Each of the three lifting screws in our AGV has a rotating nut, and this housing holds that nut's bearing under the lift base. We build 900 housings a year.

Take the underside of the lift base as zero. The base is 15 mm aluminium with a 76 mm bore and four M5 threads on an 88 mm circle. The bearing is a 6909, 45 × 68 × 12, with its top face at zero. A DIN 472 circlip keeps it from rising. The nut's sleeve reaches 17 below zero, and its own circlip sweeps 56 mm diameter under the bearing. A dust cap closes the housing 22 below zero, held by two M3 screws on a 69 mm circle.

The screw pushes the bearing downward with up to 2 kN at peak drive, and upward with as much if the lift is driven onto its lower stops. The nut carries a gear that meshes with a central ring, so the bearing must run true to the 76 mm bore. Dry and indoors.

Gear mesh depends on how well the bearing seat follows the bore in the base. I therefore turn the 68 mm seat and a 75.96 mm spigot in one chucking, from 6061-T6 bar. The spigot enters the base by 6 mm with 0.04 mm of play.

The working load pushes down, so the bearing rests on a 3 mm wide shoulder where the bore narrows to 62 mm. That still clears the 56 mm circlip. The rarer upward push goes into the standard circlip, in a 71 mm groove above the bearing. On the groove's 327 mm² side, 2 kN is 6 MPa.

An 8 mm flange, 100 mm across, hangs from four M5 screws. At 2 kN each carries 500 N, or about 35 MPa on its 14.2 mm² section. Below the bearing the wall is 7 mm thick, which centres the two M3 threads for the dust cap in solid metal. Aluminium carries these loads easily, and needs no coating indoors.

The part in FreeCAD (millimetres):

```python
"""Nut housing."""

import math
import FreeCAD as App
import Part
from FreeCAD import Vector

BEARING_D = 68
BEARING_W = 12
BORE_GROOVE_D = 71
BORE_GROOVE_W = 2.65
HOUSING_D, HOUSING_SPIGOT, HOUSING_FLANGE_D, HOUSING_FLANGE_T, HOUSING_DEPTH, HOUSING_BORE, HOUSING_PCD = 76, 6, 100, 8, 22, 62, 88
CAP_PCD = 69
PITCH = {3: 0.5, 4: 0.7, 5: 0.8, 6: 1, 8: 1.25, 10: 1.5, 12: 1.75}
CLEAR = {3: 3.4, 4: 4.5, 5: 5.5, 6: 6.6, 8: 9, 10: 11}
TAP_DRILL = {3: 2.5, 4: 3.3, 5: 4.2, 6: 5, 8: 6.8, 10: 8.5}


def polar(r, angle):
    return (r * math.cos(math.radians(angle)), r * math.sin(math.radians(angle)))


def bolt_circle(d, count, start=0, centre=(0, 0)):
    return [(centre[0] + x, centre[1] + y) for x, y in (polar(d / 2, start + 360 * k / count) for k in range(count))]


CAP_HOLES = bolt_circle(CAP_PCD, 2)
LEAD_IN = 0.5


def stepped(*steps):
    """Steps (diameter, from, to) of an outside, chamfered at both ends."""
    points = [(d / 2, z) for d, z0, z1 in steps for z in (z0, z1)]
    (r0, z0), (r1, z1) = points[0], points[-1]
    return [(r0 - LEAD_IN, z0), (r0, z0 + LEAD_IN), *points[1:-1], (r1, z1 - LEAD_IN), (r1 - LEAD_IN, z1)]


def bored(*steps):
    """Steps (diameter, from, to) of a bore, chamfered at both mouths."""
    points = [(d / 2, z) for d, z0, z1 in steps for z in (z0, z1)]
    (r0, z0), (r1, z1) = points[0], points[-1]
    return [(r0 + LEAD_IN, z0), (r0, z0 + LEAD_IN), *points[1:-1], (r1, z1 - LEAD_IN), (r1 + LEAD_IN, z1)]


HOUSING_OUTSIDE = stepped((HOUSING_D, -HOUSING_DEPTH, -HOUSING_FLANGE_T), (HOUSING_FLANGE_D, -HOUSING_FLANGE_T, 0), (HOUSING_D - 0.04, 0, HOUSING_SPIGOT))
HOUSING_INSIDE = bored((HOUSING_BORE, -HOUSING_DEPTH, -BEARING_W), (BEARING_D, -BEARING_W, HOUSING_SPIGOT))
CAP_THREAD = 6


def section(outside, bore=None):
    """Half the section of a turned piece."""
    inner = bore or [(0, outside[0][1]), (0, outside[-1][1])]
    points = [Vector(r, 0, z) for r, z in outside + inner[::-1]]
    return Part.Face(Part.makePolygon(points + points[:1]))


def turned(face):
    return face.revolve(Vector(0, 0, 0), Vector(0, 0, 1), 360)


def drilled(shape, d, z0, z1, points=((0, 0),)):
    return shape.cut([Part.makeCylinder(d / 2, abs(z1 - z0), Vector(x, y, min(z0, z1))) for x, y in points])


def blind_thread(shape, size, depth, placements):
    """Threads into the faces whose outward normals are these placements', with the tap drill's room under them."""
    r, floor = TAP_DRILL[size] / 2, -depth - 2 * PITCH[size]
    tool = turned(section([(0.01, floor - r * math.tan(math.radians(31))), (r, floor), (r, -depth), (size / 2, -depth), (size / 2, 0)]))
    return shape.cut([tool.transformed(p.toMatrix()) for p in placements])


def bottom(z, x=0, y=0):
    return App.Placement(Vector(x, y, z), App.Rotation(Vector(1, 0, 0), 180))


housing = turned(section(HOUSING_OUTSIDE, HOUSING_INSIDE))
housing = drilled(housing, BORE_GROOVE_D, 0, BORE_GROOVE_W)
housing = drilled(housing, CLEAR[5], -HOUSING_FLANGE_T, 0, bolt_circle(HOUSING_PCD, 4, 45))
housing = blind_thread(housing, 3, CAP_THREAD, [bottom(-HOUSING_DEPTH, *p) for p in CAP_HOLES])

result = housing
Part.show(result)
```
